This shaft carries the rotor of a direct-drive drone motor at up to 4,700 rpm. Take the lower face of the lower bearing as zero. Two inner rings, 12 mm bore, 15.8 mm outside and 6 mm wide, have an 8 mm spacer between them and so reach 20 mm; each ring may be 0.12 mm narrow, yet the stack must be clamped tight. A fixed lip with a 21 mm bore surrounds the shaft just above. The motor bell's web lies from 22.3 to 26.8 mm, with a 10.00 mm bore that must sit tight. On it stands the propeller hub, centred by a 10 mm socket 4.5 mm deep. The hub pulls upward with 91 N, which the shaft takes to the lower bearing; torque goes from bell to hub directly. The motor works in rain and spray. Yearly need: 600.

Bearings, bell and hub must share one axis, so all three seats are turned on one piece of 303 stainless. The bell's seat is cut with the part held by its finished journal.

The journal is 12.005 mm, a light press in the rings. A 15 mm collar bears on the upper ring, clears the 21 mm lip and fills the 2.3 mm up to the bell. From the collar the journal is 19.5 mm long. Even two narrow rings leave a stack of 19.76 mm, so a washer screwed on below always clamps the rings and never the shaft's end.

The bell's seat is 10.03 mm for a press fit. It tapers to 9.96 mm, and a stub of that size stands 4 mm into the hub's socket without touching its floor.

Each end is tapped M4: the lower thread holds the washer, the upper one the hub. The 91 N lift puts only about 10 MPa on an M4 screw. The two blind holes leave 11 mm of solid metal between them.

CAD program (CadQuery, mm):

```python
"""Motor shaft. Its z = 0 lies 1.2 mm below the lower face of the lower bearing."""

import cadquery as cq

PITCH = {3: 0.5, 4: 0.7, 5: 0.8}  # ISO metric coarse
LEAD_IN = 0.5
PILOT_H = 1
BEARING_BORE = 12
BEARING_W = 6
SPACER_L = 8
JOURNAL = BEARING_BORE + 0.005
BEARING_LOW = PILOT_H + 0.2
BEARING_TOP = BEARING_LOW + 2 * BEARING_W + SPACER_L
BELL_UNDER = 23.5
BOSS_TOP = 28
SPIGOT_D = 10
SHAFT_TOP = BOSS_TOP + 4
COLLAR_D = 15


def turned(profile):
    """Revolves (diameter, z) corners about z."""
    points = [(d / 2, z) for d, z in profile]
    return cq.Workplane("XZ").polyline(points).close().revolve(360, (0, 0), (0, 1))


def tap_depths(d, grip):
    """Depth of thread and of drill for a screw that goes in by grip."""
    return grip + 1.6 * PITCH[d], grip + 3.3 * PITCH[d]


def tapped(body, face, d, grip):
    thread, drill = tap_depths(d, grip)
    return body.faces(face).workplane(origin=(0, 0, 0)).cboreHole(d - PITCH[d], d, thread, drill)


SHAFT_LOW = BEARING_LOW + 0.5  # short of the lower ring's face, so that the washer screwed on below clamps two rings that are each 0.12 narrow
SHAFT = [(BEARING_BORE - 1, SHAFT_LOW), (JOURNAL, SHAFT_LOW + LEAD_IN), (JOURNAL, BEARING_TOP), (COLLAR_D, BEARING_TOP), (COLLAR_D, BELL_UNDER),
         (SPIGOT_D + 0.03, BELL_UNDER), (SPIGOT_D + 0.03, BOSS_TOP - 0.6), (SPIGOT_D - 0.04, BOSS_TOP), (SPIGOT_D - 0.04, SHAFT_TOP - LEAD_IN), (SPIGOT_D - 1, SHAFT_TOP)]

shaft = turned([(0, SHAFT_LOW), *SHAFT, (0, SHAFT_TOP)])
shaft = tapped(shaft, "<Z", 4, 6.5)
shaft = tapped(shaft, ">Z", 4, 8)

result = shaft
```
